This shaft turns a ball nut at up to 4,000 rpm, carrying 20.7 kN either way and 30 N m, while a 28 mm screw slides through it; 300 a year. Distances in mm run rearward from its front face. A coupling ring with a 52 H6 register, 6 deep, is held there by eight M5 screws on a 41 circle and a 4 mm dowel. Then follow an M55 × 2 lock nut (12–23), two thrust bearings of 55 bore (23–65), a fixed 66 mm throat to be closed by a narrow gap (68–80), a bonded magnet sleeve of 46 bore (137–285), a pressed balance ring of 45 bore (285–299), a bearing of 40 bore (304–316), a resolver rotor of 38 bore with a 4 mm key (316–339), and a fixed 35.8 mm gap-seal bore (369–384). The sleeve and all behind it load from the rear.

The screw sets the inside: a 31 mm bore, 1.5 mm clear all round. The shaft is 382.5 mm long, so the bore is drilled from both ends of heat-treated 42CrMo4 bar. The seats are then ground between centres in that bore.

A 65 mm collar takes the thrust bearings' inner rings and fills the throat to a 0.5 mm gap. Behind it the diameters only fall, from 52 to 46, 45, 40, 38 and 35 mm, so each part slides over the seats behind its own.

Direct stress is low: 20.7 kN on about 1,200 mm² at the screw holes is 17 MPa. The strong steel is for the M5 threads, which have only 2.5 mm of wall toward the bore, and 1.5 mm at its front chamfer.

The keyway is 1.2 mm deep and runs out above the 35 mm neck without cutting it. The neck keeps a 2 mm wall.

The model, in FreeCAD:

```python
"""Hollow shaft. The rotor's shaft, with an M55 x 2 thread for the lock nut and a keyway for the resolver; its neck leads the screw into the fixed gap-seal bore.
The solid's origin is on its front face, but the figures named _AT and _END count from a plane 11 mm behind that face."""

import math
import FreeCAD as App
import Part
from FreeCAD import Vector

BOND_PLAY = 0.04
BEARING_GRIP, NOSE_GRIP, BALANCE_GRIP, RESOLVER_GRIP = 0.01, 0.03, 0.05, 0.02
EDGE, LEAD_IN = 0.5, 1
PITCH = {2.5: 0.45, 3: 0.5, 4: 0.7, 5: 0.8, 6: 1, 12: 1.75, 16: 1.5}
TAP_DRILL = {2.5: 2.05, 3: 2.5, 4: 3.3, 5: 4.2, 6: 5, 12: 10.2, 16: 14.5}
DOWEL_D = 4
DOWEL_IN = 7
THRUST_BORE = 55
THRUST_W = 21
THRUST_AT = 12
THRUST_END = THRUST_AT + 2 * THRUST_W
REAR_BORE = 40
REAR_W = 12
REAR_AT = 293
STACK_AT = 126
STACK_L = 148
SLEEVE_BORE = 46
SHAFT_AT, TAIL_END, SHAFT_END, SHAFT_BORE = -11, 330, 371.5, 31
SHAFT_NOSE_D, SHAFT_NOSE_L, THREAD_RELIEF, RELIEF_R = 52, 8, 4, 1
COLLAR_D, COLLAR_END, MIDDLE_D, BALANCE_BORE, TAIL_D, NECK_D = 65, 70, 52, 45, 38, 35
KEYWAY_AT, KEYWAY_W, KEYWAY_DEEP = 312, 4, 1.2
COUPLING_PCD = 41
COUPLING_SCREWS = 8


def contour(*corners):
    """A turned contour through (diameter, z) corners. A third figure breaks the corner: a chamfer if positive, a radius if negative.
    Gives (diameter, z, radius of the arc that ends there); the radius is positive if the arc turns left in the r-z plane."""
    nodes = []
    for k, (d, z, *size) in enumerate(corners):
        if not size:
            nodes.append((d, z, 0))
            continue
        here = Vector(d / 2, z, 0)
        back, on = ((Vector(corners[k + i][0] / 2, corners[k + i][1], 0) - here).normalize() * abs(size[0]) for i in (-1, 1))
        arc = 0 if size[0] > 0 else math.copysign(size[0], on.cross(back).z)
        nodes += [(2 * (here + back).x, (here + back).y, 0), (2 * (here + on).x, (here + on).y, arc)]
    return nodes


def wall(outside, inside):
    """Outer and inner contour of a turned piece, each front to rear; the ends may be broken like any corner."""
    outer = contour((0, outside[0][1]), *outside, (0, outside[-1][1]))[1:-1]
    inner = contour((1000, inside[0][1]), *inside, (1000, inside[-1][1]))[1:-1]
    return outer, inner


def half_section(outer, inner):
    """The section to revolve about Z."""
    sides = []
    for nodes in (outer, inner):
        edges = []
        for (d0, z0, _), (d1, z1, arc) in zip(nodes, nodes[1:]):
            start, end = Vector(d0 / 2, 0, z0), Vector(d1 / 2, 0, z1)
            if arc:
                chord = end - start
                rise = arc - math.copysign(math.sqrt(arc ** 2 - chord.Length ** 2 / 4), arc)
                middle = (start + end) * 0.5 + Vector(chord.z, 0, -chord.x).normalize() * rise
                edges.append(Part.Arc(start, middle, end).toShape())
            else:
                edges.append(Part.LineSegment(start, end).toShape())
        sides.append(edges)
    front, rear = (
        Part.LineSegment(Vector(outer[end][0] / 2, 0, outer[end][1]), Vector(inner[end][0] / 2, 0, inner[end][1])).toShape()
        for end in (0, -1))
    return Part.Face(Part.Wire(sides[0] + [rear] + sides[1][::-1] + [front]))


def polar(r, angle):
    return r * math.cos(math.radians(angle)), r * math.sin(math.radians(angle))


def bolt_circle(pcd, count, start=0):
    return [polar(pcd / 2, start + 360 * k / count) for k in range(count)]


def drill_depth(size, depth):
    """Blind holes are drilled three pitches deeper than their thread."""
    return depth + 3 * PITCH[size]


def bored(piece, spots, d, depth):
    """The piece with blind holes from its front face."""
    return piece.cut([Part.makeCylinder(d / 2, depth, Vector(x, y, 0)) for x, y in spots])


def tapped(piece, spots, size, depth):
    for d, deep in ((size, depth), (TAP_DRILL[size], drill_depth(size, depth))):
        piece = bored(piece, spots, d, deep)
    return piece


COUPLING_SPOTS = bolt_circle(COUPLING_PCD, COUPLING_SCREWS)
COUPLING_DOWEL = polar(COUPLING_PCD / 2, 180 / COUPLING_SCREWS)
THREAD_DEPTH = {"coupling": 10}
NOSE_SEAT, THRUST_SEAT, SLEEVE_SEAT = SHAFT_NOSE_D + NOSE_GRIP, THRUST_BORE + BEARING_GRIP, SLEEVE_BORE - BOND_PLAY
BALANCE_SEAT, REAR_SEAT, TAIL_SEAT = BALANCE_BORE + BALANCE_GRIP, REAR_BORE + BEARING_GRIP, TAIL_D + RESOLVER_GRIP
RELIEF_END, STACK_END, REAR_END = THRUST_AT + 1.5, STACK_AT + STACK_L, REAR_AT + REAR_W


def shaft_wall(stock):
    """The shaft's contours, with that much left on the diameters that are ground, and half of it on the nose's face and the thrust shoulder."""
    nose, thrust, sleeve, balance, rear, tail = (d + stock for d in (NOSE_SEAT, THRUST_SEAT, SLEEVE_SEAT, BALANCE_SEAT, REAR_SEAT, TAIL_SEAT))
    side = stock / 2
    outside = [
        (nose, SHAFT_AT - side, EDGE + stock), (nose, SHAFT_AT + SHAFT_NOSE_L + side), (THRUST_BORE, SHAFT_AT + SHAFT_NOSE_L + 1.5), (THRUST_BORE, RELIEF_END - THREAD_RELIEF),
        (SHAFT_NOSE_D, RELIEF_END - THREAD_RELIEF, -RELIEF_R), (SHAFT_NOSE_D, RELIEF_END, -RELIEF_R), (thrust, RELIEF_END, EDGE + side), (thrust, THRUST_END - side, -0.8),
        (COLLAR_D, THRUST_END - side, EDGE + side), (COLLAR_D, COLLAR_END, LEAD_IN), (MIDDLE_D, COLLAR_END, -2), (MIDDLE_D, STACK_AT, EDGE), (sleeve, STACK_AT, -0.8),
        (sleeve, STACK_END - 2 - stock), (balance, STACK_END - 1 - stock), (balance, REAR_AT, EDGE + side), (rear, REAR_AT, -EDGE),
        (rear, REAR_END - 1.5 - 1.5 * side), (tail, REAR_END - 1.5 * side), (tail, TAIL_END, EDGE + side), (NECK_D, TAIL_END, -EDGE), (NECK_D, SHAFT_END, EDGE)]
    inside = [(SHAFT_BORE, SHAFT_AT - side, LEAD_IN + side), (SHAFT_BORE, SHAFT_END, EDGE)]
    return wall(*[[(d, at - SHAFT_AT, *edge) for d, at, *edge in corners] for corners in (outside, inside)])


SHAFT_WALL = shaft_wall(0)


def keyway(floor_r, width, closed_end, open_end):
    """The floor of a keyway that is round at one end and runs out past the other."""
    r = width / 2
    past = open_end + width
    left, right = Vector(-r, floor_r, closed_end + r), Vector(r, floor_r, closed_end + r)
    left_out, right_out = Vector(-r, floor_r, past), Vector(r, floor_r, past)
    return Part.Face(Part.Wire([
        Part.Arc(left, Vector(0, floor_r, closed_end), right).toShape(),
        Part.LineSegment(right, right_out).toShape(),
        Part.LineSegment(right_out, left_out).toShape(),
        Part.LineSegment(left_out, left).toShape()]))


shaft = half_section(*SHAFT_WALL).revolve(Vector(0, 0, 0), Vector(0, 0, 1), 360)
shaft = tapped(shaft, COUPLING_SPOTS, 5, THREAD_DEPTH["coupling"])
shaft = bored(shaft, [COUPLING_DOWEL], DOWEL_D, DOWEL_IN)
shaft = shaft.cut(keyway(TAIL_D / 2 - KEYWAY_DEEP, KEYWAY_W, KEYWAY_AT - SHAFT_AT, TAIL_END - SHAFT_AT).extrude(Vector(0, 2 * KEYWAY_DEEP, 0)))

result = shaft
Part.show(result)
```
